Each wheel arm of an indoor robot swings on a cross pin, and we use 6,000 of these a year. The arm carries two plain polymer bushes with a 6 mm bore. It hangs between two fork lugs, reamed in line to 6 mm.

Taking the outboard lug's outer face as zero, the inboard lug's outer face lies at 62. Beyond that only 5.5 mm is free before the frame. On the outboard side 10 mm is free while the robot's tray and shell are on; with both off, the way out is open.

The arm swings through 7° in all, slowly. At peak pull the outer bush takes about 83 N. The pin goes in from outboard during assembly. It must stay put for the robot's life, yet come out with hand tools when an arm is changed. Indoors, dry, some dust.

83 N over a 5.94 mm shank is 3 MPa of shear, so strength decides nothing. What counts is a cheap pin that can't wander and still comes out.

I head it from C10C wire in one blow and zinc plate it against rust. The head is 9.5 across and 2 high, and stops on the outboard lug. At the other end a rolled groove, 5 across and 0.75 wide, takes a standard DIN 6799 clip, which a screwdriver pushes off.

The groove begins 62.3 from the head, so the pin has 0.3 of end play over the lugs and never pinches them. It ends at 65.3, which is 3.3 beyond the lug and 2.2 short of the frame.

The shank is 0.06 under the bore, so it slides through four holes in a row by hand. Its tip is chamfered to find them.

CAD program (CadQuery, mm):

```python
"""Pivot pin. z = 0 is the outboard lug's outer face, and the pin runs inboard toward -z. FORK_LUGS gives the lugs' outer faces from the robot's middle."""

import cadquery as cq

PIVOT_D = 6
FORK_LUGS = (40.5, 102.5)


def round_bar(profile):
    """The solid that an outline of (diameter, z) sweeps about Z."""
    points = [(0, profile[0][1]), *((d / 2, z) for d, z in profile), (0, profile[-1][1])]
    return cq.Workplane("XZ").polyline(points).close().revolve(360, (0, 0), (0, 1))


PIVOT_GRIP, PIVOT_SHANK = FORK_LUGS[1] - FORK_LUGS[0] + 0.3, PIVOT_D - 0.06
PIVOT_GROOVE = (5, -PIVOT_GRIP, -PIVOT_GRIP - 0.75)  # for a DIN 6799 clip of size 5
PIVOT_PROFILE = [(PIVOT_SHANK - 1, -PIVOT_GRIP - 3), (PIVOT_SHANK, -PIVOT_GRIP - 2.3), (PIVOT_SHANK, 0), (9.5, 0), (9.5, 1.5), (8.5, 2)]

d, z0, z1 = PIVOT_GROOVE
groove = cq.Workplane("XY", origin=(0, 0, z1)).circle(d).circle(d / 2).extrude(z0 - z1)

result = round_bar(PIVOT_PROFILE).cut(groove)
```
